- Closes the front of a pedestal between two 12 mm side walls 200 mm apart, so that the pedestal resists twisting.
- Datum: x from the base's front edge, z from its underside.
- The walls' front edges run upright at x 243 to z 348, lean back 31° to (342, 513), then run upright again. Their corners are rounded to 106 and 10 mm. The plate's face is to lie flush with them.
- Behind it, a 45 mm shaft turns at (320, 335).
- An 8 mm rear plate closes the pedestal's back. Its outer face stands upright at x 382 to z 315, then leans back 31° too.
- Two M10 hexagon heads sit on the foot at x 258, z 40; a spanner must reach them from the front.
- A cylinder rocks above z 600.
- A nameplate 134 × 66 mm needs a flat face round z 265.
- Twist: 1.1 kN m about the upright axis.
- 200 a year.

As one wall of a closed box, this plate works in shear. The box measures 212 × 132 mm between wall centres, so 1.1 kN m gives 1,100,000 / (2 × 212 × 132) = 20 N/mm, or 3.3 MPa in 6 mm of S235. Stress is no concern, and 6 mm is still stout enough to weld to much thicker walls.

One laser-cut strip runs round both corners, with no joint. The lower corner has an inside radius of 100 mm, too large for a normal brake tool, so it is rolled. The upper one, 10 mm inside, is a plain brake bend.

The strip starts at z 186, which leaves 146 mm above the foot for a spanner. Over that height the box is open, and the side walls carry the twist in bending, with 1,100,000 / 212 = 5,200 N on each. Where they are 139 mm deep, that gives at most 5,200 × 146 / (12 × 139² / 6) = 20 MPa, which is harmless too. The strip ends at z 545, below the rocking cylinder. Its lower part is flat up to about z 318, enough for the nameplate.

The part in CadQuery (millimetres):

```python
"""Front plate, drawn in side view: x is the brief's x, y is the brief's z, and z runs across the pedestal from its middle."""

from math import radians, tan
import cadquery as cq

SIDE_IN = 100
CRANK = 31
FRONT_KNEE = cq.Vector(243, 348, 0)
NECK_X = 342
NECK = cq.Vector(NECK_X, FRONT_KNEE.y + (NECK_X - FRONT_KNEE.x) / tan(radians(CRANK)), 0)
FRONT_T, KNEE_R, NECK_R, FRONT_FROM, FRONT_TO = 6, 100, 10, 186, 545


def inset(thick):
    """From a corner of the pedestal's front outline to the same corner on the back of a plate behind it."""
    return cq.Vector(thick, -thick * tan(radians(CRANK / 2)), 0)


BACK_KNEE = FRONT_KNEE + inset(FRONT_T)
BACK_NECK = NECK + inset(FRONT_T)

plate = (
    cq.Workplane("XY")
    .polyline([
        (FRONT_KNEE.x, FRONT_FROM),
        (FRONT_KNEE.x, FRONT_KNEE.y),
        (NECK.x, NECK.y),
        (NECK_X, FRONT_TO),
        (NECK_X + FRONT_T, FRONT_TO),
        (BACK_NECK.x, BACK_NECK.y),
        (BACK_KNEE.x, BACK_KNEE.y),
        (FRONT_KNEE.x + FRONT_T, FRONT_FROM),
    ])
    .close()
    .extrude(SIDE_IN, both=True)
)

# KNEE_R and NECK_R are the inside radii of the bends
for corner, radius in [
    (FRONT_KNEE, KNEE_R + FRONT_T),
    (BACK_KNEE, KNEE_R),
    (NECK, NECK_R),
    (BACK_NECK, NECK_R + FRONT_T),
]:
    plate = plate.edges("|Z").edges(cq.selectors.NearestToPointSelector(corner.toTuple())).fillet(radius)

result = plate
```
